This part closes the outer end of a robot's belt drive. It holds two belt pulleys on their shaft and keeps the outer belt from running off.

Measured outward from the free face of the outer pulley:
- The 12 mm shaft stands out 9 mm and has an M5 thread, 13 mm deep, in its end.
- The belt runs right beside this face; its back lies at a radius of 20.2 mm.
- The outer plane of the robot's side wall is at 26 mm, and a rubber skirt hangs there. Nothing may reach it.
- The cap must clamp the pulleys and not bottom on the shaft.
- It shows in an opening of the side wall, and should have a smooth round face at least 50 mm across, with the screw's head sunk.
- It turns with the shaft at 75 rpm in pool water.

Make 1,000 a year.

To clamp the pulleys, the cap must not touch the shaft's end. Its bore is 12 mm and 10 mm deep over a shaft that stands out 9 mm, so 1 mm stays open and the screw's pull goes into the pulleys.

The hub is 44 mm across. Its end face is the missing belt flange and stands 1.8 mm above the belt's back. At the outside it widens to a disc of 58 mm, 6 mm thick, with a rounded rim. The whole cap is 23 mm long, which leaves 3 mm to the skirt.

An 8 mm web carries the M5 screw, whose head lies in a 12 mm recess, 4 mm deep. The face is dished by 1 mm inside the rim.

Acetal is light and doesn't corrode. All surfaces are round, so it is turned: hub and shaft seat first, then the face.

CAD program (OpenSCAD, mm):

```openscad
// Pulley cap.

$fn = 180;

CLEAR_5 = 5.5;      // clearance hole
PULLEY_FLANGE_D = 44;

// the white cap in the window
DISC_D = 58;
DISC_T = 6;
DISC_L = 23;
DISC_BORE_L = 10;
DISC_SEAT = 18;
DISC_R = 2;         // rounding of the outer rim

SHAFT_D = 12;

bore = SHAFT_D / 2;
hub = PULLEY_FLANGE_D / 2;
disc = DISC_D / 2;

// Points of an arc around (u, v), from angle a to angle b.
function arc(u, v, radius, a, b, steps = 18) =
    [for (i = [0 : steps])
        let (t = a + (b - a) * i / steps)
        [u + radius * cos(t), v + radius * sin(t)]];

// Half the section of the cap, (r, z).
module section() {
    polygon(concat(
        [
            [bore, 0],
            [hub, 0],
            [hub, DISC_L - DISC_T],
            [disc, DISC_L - DISC_T]
        ],
        arc(disc - DISC_R, DISC_L - DISC_R, DISC_R, 0, 90),
        [
            [hub, DISC_L],
            [hub - 1, DISC_L - 1],
            [bore, DISC_L - 1],
            [bore, DISC_SEAT],
            [CLEAR_5 / 2, DISC_SEAT],
            [CLEAR_5 / 2, DISC_BORE_L],
            [bore, DISC_BORE_L]
        ]
    ));
}

module cap() {
    rotate_extrude() section();
}

cap();
```
